This cover closes the underside of a robot's turning frame and holds the lower bearing of its vertical axis. Origin: that axis, at the frame's flat underside; depths run down.

- Main bearing 140 × 25 mm, seat floor at 25; it takes about 25 kN sideways. Below it a 120 × 8 mm seal on a 100 mm shaft.
- Gear shaft bearing 40 × 13.25 mm at (104.7, 7.3), floor at 13.25; only its outer ring may touch.
- Frame outline: radius 132 round (−12, 0), joined with the hull of three circles: radius 122 round the origin, 96 round the gear shaft, 68 round (132.7, −65.5).
- Frame threads M8: radius 110 at 70, 110, 145, 180, 215, 250, 290°; (182.7, 43.7), (134.2, 88.1), (186, −50), (120, −105). Dowels 8 mm: (−105.6, 34.3), (160, −92).
- A 20 mm stop stud enters from below at (180, 0).
- The fixed base rises to 45 within radius 71, and to 70 within radius 112. Its stop pin, 24 mm thick at radius 190, reaches up to 29, and its hood up to 6 outside radius 220.
- The base has a 5 mm zero mark at radius 132, 254°; the skirt needs its mate.
- Oil inside, drainable. 500 a year.

The cover needs a curved outside, a sump and several bosses in one stiff piece, so it is sand cast in grey iron and milled on both sides.

The large bearing sits in a bore 0.02 mm under its 140 mm, with the seal's bore below it. A round boss carries both down to 39 mm, which leaves 6 mm over the base. Round the bearing runs an oil sump. Outside it a skirt reaches down to 62 mm, 8 mm clear of the base, and hides the gap.

The gear shaft's bearing has a blind seat. A 34 mm relief, 2 mm deep, keeps its turning ring off the floor. The stud's bore is blind too and stops 3 mm under the joint, so no oil can leave there.

Seven screws go up through the skirt's wall and four through the flange behind it. The dowel holes are 0.03 mm larger than the pins, so the cover comes off while the pins stay in the frame. An M16 × 1.5 thread in its own boss drains the oil. Alone it would do so only down to the joint, where it opens. The sump's floor lies 8 mm lower, so about 60 cm³ of old oil would stay in it. A cast channel 10 mm wide therefore runs from the sump to the drain hole. It is 9 mm deep, 1 mm below the sump's floor, and leaves 9 mm of the flange under it. Only what stands in the two bearings' seats stays.

The model, in CadQuery:

```python
"""Turret cover. z runs up, and the frame's flat underside lies at z = 204, so a depth in the brief is 204 - z."""

import math
import cadquery as cq

DRAFT, EDGE = 1.5, 0.5
PRESS = 0.02
SNUG = 0.01
EASE = 0.03
CLEARANCE = {3: 3.4, 4: 4.5, 5: 5.5, 6: 6.6, 8: 9, 10: 11, 12: 13.5, 16: 18}
CAP_HEADS = {3: (5.5, 2.5), 4: (7, 3), 5: (8.5, 4), 6: (10, 5), 8: (13, 6), 10: (16, 8), 12: (18, 10), 16: (24, 14)}  # ISO 4762: head, key
BEARINGS = {"30203": (17, 40, 13.25, 80)}  # bore, outside, width, grams
# gears: module, teeth
MOTOR_PINION, MID_WHEEL = (0.7, 13), (0.7, 210)  # axes 1 to 3, 158:1
MID_PINION, OUTPUT_WHEEL = (1.5, 13), (1.5, 127)


def centres(a, b):
    return a[0] * (a[1] + b[1]) / 2


def polar(r, angle, about=(0, 0)):
    return about[0] + r * math.cos(math.radians(angle)), about[1] + r * math.sin(math.radians(angle))


def ring(r, angles, about=(0, 0)):
    return [polar(r, a, about) for a in angles]


def heading(a, b):
    return math.degrees(math.atan2(b[1] - a[1], b[0] - a[0]))


SEAT_MOUTH = 100
MID = (centres(MID_PINION, OUTPUT_WHEEL), 0)
MID_INNER = SEAT_MOUTH - BEARINGS["30203"][2]  # back of the intermediate bearing
MID_RELIEF_D, MID_RELIEF = 34, 2  # room behind it for cone and cage, and for a puller's claws
STUD_R = 180
STUD_SEAT = 178
STUD_END = 201
RISE = 104  # height of station 0 of the axis 1 gearbox
TURRET_SPLIT = RISE + SEAT_MOUTH
TURRET_UNDER = 186
SKIRT = 142
TURRET_BOSS = 61
TURRET_SEAL = 65
TURRET_SEAT = 75
MID_1 = polar(MID[0], 4)
MOTOR_1 = polar(centres(MOTOR_PINION, MID_WHEEL), -69, MID_1)  # axis of the drive motor, which stands on the frame
TURRET = [(0, 0, 122), (*MOTOR_1, 68), (*MID_1, 96)]
TURRET_BOLTS = ring(110, (70, 110, 145, 180, 215, 250, 290)) + ring(86, (25, 70), MID_1) + [(186, -50), (120, -105)]
TURRET_DOWELS = [polar(111, 162), (160, -92)]
BOWL = [(SKIRT, -1, 118), (TURRET_SPLIT, -12, 132), (280, -25, 134), (390, -70, 133), (450, -88, 132)]
BOWL_FOOT = 10


def spun(points, at=(0, 0)):
    """A solid of revolution about a vertical axis from points (radius, z)."""
    return cq.Workplane("XZ", origin=(*at, 0)).polyline(points).close().revolve()


def pocket(points, d, mouth, floor):
    """Plain round holes from height mouth to height floor."""
    return cq.Workplane("XY", origin=(0, 0, mouth)).pushPoints(points).circle(d / 2).extrude(floor - mouth)


def bore(at, d, mouth, floor):
    """A fit with a lead-in."""
    lead = EDGE if mouth > floor else -EDGE
    return spun([(0, mouth), (d / 2 + EDGE, mouth), (d / 2, mouth - lead), (d / 2, floor), (0, floor)], at)


def dowel_hole(at, d, mouth, depth):
    """A reamed blind hole, with the end of its twist drill."""
    drill = round(d) - 0.2
    deep = depth + 1.5
    side = [(0, 0), (d / 2, 0), (d / 2, -depth), (drill / 2, -depth), (drill / 2, -deep), (0, -deep - 0.3 * drill)]
    return spun([(r, mouth + z) for r, z in side], at)


def screw_holes(points, size, mouth, seat, end):
    """Counterbored clearance holes for cap screws."""
    return pocket(points, CAP_HEADS[size][0] + 1.5, mouth, seat).union(pocket(points, CLEARANCE[size], seat, end + 0.5))


def hull(circles, z):
    """The outline that wraps circles (x, y, r), listed anticlockwise."""
    pairs = list(zip(circles, circles[1:] + circles[:1]))
    normals = [heading(a, b) - math.degrees(math.acos((a[2] - b[2]) / math.dist(a[:2], b[:2]))) for a, b in pairs]
    outline = cq.Workplane("XY", origin=(0, 0, z)).moveTo(*polar(circles[0][2], normals[-1], circles[0]))
    for k, (a, b) in enumerate(pairs):
        start, sweep = normals[k - 1], (normals[k] - normals[k - 1]) % 360
        outline = outline.threePointArc(*ring(a[2], (start + sweep / 2, start + sweep), a))
        outline = outline.lineTo(*polar(b[2], normals[k], b))
    return outline.close()


def pad(circles, z0, z1, draft=DRAFT, edge=0):
    """A hull extruded down from z0 to z1 with draft; edge rounds its far rim."""
    solid = hull(circles, z0).extrude(z0 - z1, taper=draft)
    if edge:
        solid = solid.faces(">Z").edges().fillet(edge)
    return solid.mirror("XY", (0, 0, z0))


def boss(at, r, z0, z1, draft=3):
    """A round boss of radius r at z0 that tapers to z1."""
    return spun([(0, z0), (r, z0), (r - abs(z1 - z0) * math.tan(math.radians(draft)), z1), (0, z1)], at)


def skirt_mark(angle, surface, d):
    """A drilled mark on the outside of the skirt."""
    mouth, floor = surface + 1.5, surface - 0.9 - 0.5
    return (
        cq.Workplane("XZ", origin=(0, 0, 166))
        .polyline([(mouth, 0), (mouth, d / 2), (floor, d / 2), (floor - 0.3 * d, 0)])
        .close()
        .revolve(360, (0, 0), (1, 0))
        .rotate((0, 0, 0), (0, 0, 1), angle)
    )


MARK_ANGLE = 254
DRAIN = [(125, -58)]


def bowl(level):
    """What lies below that level of the turret's bowl."""
    sections = [cq.Wire.makeCircle(r, cq.Vector(x, 0, z), cq.Vector(0, 0, 1)) for z, x, r in BOWL]
    below = cq.Workplane("XY").box(400, 400, level, centered=(True, True, False))
    return cq.Workplane(obj=cq.Solid.makeLoft(sections)).intersect(below)


def turret_cover_body():
    root = cq.selectors.BoxSelector((-86, -86, TURRET_UNDER - 1), (86, 86, TURRET_UNDER + 1), boundingbox=True)
    return (
        bowl(TURRET_SPLIT)
        .faces("<Z").edges().fillet(BOWL_FOOT)
        .cut(boss((0, 0), 99, SKIRT, TURRET_UNDER))
        .union(pad(TURRET, TURRET_SPLIT, TURRET_UNDER, 2, 2))
        .union(boss((0, 0), 86, 190, RISE + TURRET_BOSS, 15))
        .edges(root).fillet(4)
        .union(boss(MID_1, 30, 190, 182))
        .union(boss((STUD_R, 0), 18, 190, STUD_SEAT - 2))
        .union(boss(DRAIN[0], 14, 190, TURRET_UNDER - 4))
    )


def turret_cover_room():  # oil sump and shaft hole
    return (
        spun([(80, 216), (82, 196), (97, 196), (99, 207), (98, 216)])
        .faces("<Z").edges().fillet(4)
        .cut(boss(MID_1, 30, 190, 217))
        .union(pad([(*polar(92, -25), 5.5), (*DRAIN[0], 5.5)], 214, 195))  # channel to the drain hole, 1 below the sump's floor
        .union(spun([(0, 153), (49, 153), (50, 172), (65, 187), (66, 207), (65, 218), (0, 218)]))
    )


TURRET_COVER_CUTS = [
    bore((0, 0), 140 - PRESS, TURRET_SPLIT, RISE + TURRET_SEAT),
    bore((0, 0), 120, RISE + TURRET_SEAT, RISE + TURRET_SEAL),
    pocket([(0, 0)], 106, RISE + TURRET_SEAL, RISE + TURRET_BOSS - 1),
    # the blind seat of the intermediate bearing, whose floor backs the cup only
    bore(MID_1, 40 - SNUG, TURRET_SPLIT, RISE + MID_INNER),
    pocket([MID_1], MID_RELIEF_D, RISE + MID_INNER, RISE + MID_INNER - MID_RELIEF),
    screw_holes(TURRET_BOLTS[:7], 8, SKIRT, TURRET_UNDER + 2, TURRET_SPLIT),
    screw_holes(TURRET_BOLTS[7:], 8, TURRET_UNDER, TURRET_UNDER + 2, TURRET_SPLIT),
    *[dowel_hole(at, 8 + EASE, TURRET_SPLIT, 11) for at in TURRET_DOWELS],
    pocket([(STUD_R, 0)], 38, STUD_SEAT - 2, STUD_SEAT),
    bore((STUD_R, 0), 20, STUD_SEAT, STUD_END),
    pocket(DRAIN, 34, TURRET_UNDER - 4, TURRET_UNDER - 2),
    pocket(DRAIN, 16, TURRET_UNDER - 2, TURRET_SPLIT + 3),  # M16 x 1.5
]
SKIRT_MARKS = [skirt_mark(MARK_ANGLE, 127.5, 5), skirt_mark(MARK_ANGLE - 20, 129.6, 3)]

part = turret_cover_body().cut(turret_cover_room())
for tool in TURRET_COVER_CUTS + SKIRT_MARKS:
    part = part.cut(tool)

result = part
```
